Job: hold a cup disc down on its hub, and come off by hand when the disc is washed.

Measure from the disc's flat top, z = 0, on the axis of rotation. The disc has a 12.1 mm hole. The hub, of 6061, stands in this hole up to z −5 and has an M6 thread there, 11 deep. Below the disc the hub's flange is 36 across. A pin drives the disc, so your part passes no torque.

Someone may lean on the disc's rim with 50 N, 81 from the axis. The disc then tips over the edge of the hub's flange and pulls on your part with 175 N (50 × 63 / 18). Samples and disinfectant drip on it, and users see it all day. Nothing stands above it. 400 a year.

One turned piece of stainless 316 is both knob and screw, with grease on its thread. Bare 6061 is wrong here: disinfectants with chlorine pit it, and its thread can gall in the 6061 hub, so that the knob no longer comes off by hand. The grease must also keep the wet out, since the hub's 6061 corrodes faster against stainless and could then seize the stud; it is renewed whenever washing has taken it off. The knob is 24 across, so it bears on the disc in a ring from 12.1 to 24; 175 N there is only 0.5 MPa. Its rim, 2 high, gives the fingers a hold. This ring rubs at a mean radius of 9.35, much further out than a common screw's head. At a friction of 0.2, a twist of about 0.3 N m therefore clamps with only some 113 N (300 / (0.16 + 0.62 + 1.87), for the thread's pitch, its friction and the ring's), less than the disc can pull. From about 32 N on its rim (113 × 18 / 63) the disc lifts a little at the far side, and the stud has to hold it.

The M6 stud is 13 long. It crosses the 5 down to the hub and still has more than 7 of thread in it, without reaching the bottom. Under the head the thread ends in a relief, 4.6 across and 2 long, so the knob seats flat. Its stress at an even pull of 175 N is about 11 MPa. A disc that lifts bears on the knob's edge instead, with 105 N (50 × 63 / 30), and bends the relief: 105 × 12 / 9.6 is 131 MPa, and with the pull nearly 140. Stainless 316 yields at 205 or more, so the stud holds.

Above the rim a shallow cone rises to 7, so drips run off. The stud is turned and threaded first, then the cone, which is polished.

CAD program (build123d, mm):

```python
"""Centre cap, of stainless 316. Its thread is greased."""

from build123d import *

KNOB_D, KNOB_RIM, KNOB_H = 24, 2, 7
KNOB_STUD, KNOB_RELIEF = 13, (4.6, 2)  # M6


def turned(*profile):
    """A solid of revolution about z, from its corners (diameter, z)."""
    with BuildPart(mode=Mode.PRIVATE) as part:
        with BuildSketch(Plane.XZ):
            with BuildLine():
                Polyline(*[(d / 2, z) for d, z in dict.fromkeys(profile)], close=True)
            make_face()
        revolve(axis=Axis.Z)
    return part.part


neck, relief = KNOB_RELIEF
with BuildPart() as cap:
    add(turned((0, KNOB_H), (1, KNOB_H), (KNOB_D, KNOB_RIM), (KNOB_D, 0), (neck, 0), (neck, -relief), (6, -relief), (6, 0.8 - KNOB_STUD), (4.4, -KNOB_STUD), (0, -KNOB_STUD)))

result = cap.part
```
